The maker's name and the machine's type should be readable from the operator's gate, on the side of a robot's moving boom.

- Mounting face: flat painted sheet, vertical. M4 threads lie behind it at the corners of a rectangle 190 mm long and 88 mm high.
- From that rectangle's centre, the free face ends 125 mm toward the boom's tip and 63 mm below.
- The boom turns, rises and stops hard all day; the plate must not rattle or catch a sleeve.
- Dusty air, wiped with a damp cloth.
- The text is printed later on a plain light ground.
- 60 a year.

Nothing loads this plate but its own weight, about 70 g, so it can be thin. I take 1 mm aluminium 5052, which does not rust where a cloth wears the paint, and laser-cut it.

It is 216 × 118 mm. That leaves 13 mm outside the hole centres lengthwise and 15 mm in height, enough to support a screw head, and it stays 17 mm from the boom's tip and 4 mm above the lower edge.

Four 4.5 mm holes fit the M4 threads. With a screw at each corner the sheet is held flat against the boom and cannot rattle. The corners are rounded to 3 mm and the outer edges of the visible face are broken by 0.3 mm, so that they do not catch cloth. White paint gives the ground for the print.

The part in CadQuery (millimetres):

```python
"""Nameplate."""

import cadquery as cq


def grid(xs, ys):
    return [(x, y) for x in xs for y in ys]


def pair(half, middle=0.0):
    return (middle - half, middle + half)


CLEAR = {3: 3.4, 4: 4.5, 5: 5.5, 6: 6.6, 8: 9, 10: 11, 12: 13.5, 16: 17.5}
SHEET_BREAK = 0.3
PLATE_L = 216
PLATE_H = 118
PLATE_T = 1
PLATE_HOLES = grid(pair(95), pair(44))


def break_edges(piece, side, size):
    """A size of 0 leaves the piece as it is cut."""
    if size:
        piece = piece.faces(side).edges().chamfer(size)
    return piece


edge_break = SHEET_BREAK

plate = (
    cq.Workplane("XY")
    .box(PLATE_L, PLATE_H, PLATE_T, centered=(True, True, False))
    .edges("|Z")
    .fillet(3)
)
plate = break_edges(plate, ">Z", edge_break)
plate = plate.faces(">Z").workplane(origin=(0, 0, PLATE_T)).pushPoints(PLATE_HOLES).hole(CLEAR[4])

result = plate
```
